This part protects the upper face of a pouch battery that sits close under a circuit board in a 15 g flying toy. A puncture could start a fire.

Positions are from the centre of the battery's upper face, in mm:

- The battery measures 17 × 17. Its pouch runs from x −8.5 to 7.0; the sealed end lies beyond.
- Two leads, 0.8 thick, leave the upper face at x 7.5 and must stay free.
- The board's underside is 2.05 above, and its parts and solder points hang into that space.
- A soft block, 4 × 6, presses down at x −1, y −2.
- The pouch swells with age, so the space above it must not be filled.
- The toy falls from 2 m onto hard floors.
- The part has to stay in place on the battery.

Yearly need: 300,000.

Solder points above a foil pouch call for a soft layer over the whole face, but one that leaves room to swell. Foam 0.5 mm thick takes a quarter of the 2.05 mm gap. It also spreads the edges of the small block that presses on the battery.

The sheet is 15.0 mm long. Laid from x −8.5, it ends at 6.5 mm and leaves 0.6 mm to the leads, whose near side is at 7.1 mm. A sheet as long as the pouch, 15.5 mm, would leave them only 0.1 mm: foam cut or laid 0.3 mm too far over, which is common, would run 0.2 mm into the leads. The 0.5 mm of pouch that the shorter sheet bares is part of its rounded edge, which falls away from the board. Across, it is 16.4 mm, which leaves 0.3 mm at each side of the battery, so a sheet stuck on slightly askew stays within the battery's width.

Adhesive on one face fixes it to the battery. The outline is a plain rectangle with 0.5 mm corners, die cut from self-adhesive sheet. Whether 0.5 mm stops a sharp solder point in a 2 m fall has to be tested.

The part in CadQuery (millimetres):

```python
"""Cell cushion. The origin is the middle of its underside, which lies at x -1, y 0 on the battery's upper face."""

import cadquery as cq

PAD_CORNER = 0.5
CELL_L = 17
CELL_W = 17
CELL_END = 1.5
CUSHION, CUSHION_T = (CELL_L - CELL_END - 0.5, CELL_W - 0.6), 0.5  # ends short of the pouch, clear of the leads
size = CUSHION
thickness = CUSHION_T

result = (
    cq.Workplane("XY")
    .rect(*size)
    .extrude(thickness)
    .edges("|Z")
    .fillet(PAD_CORNER)
)
```
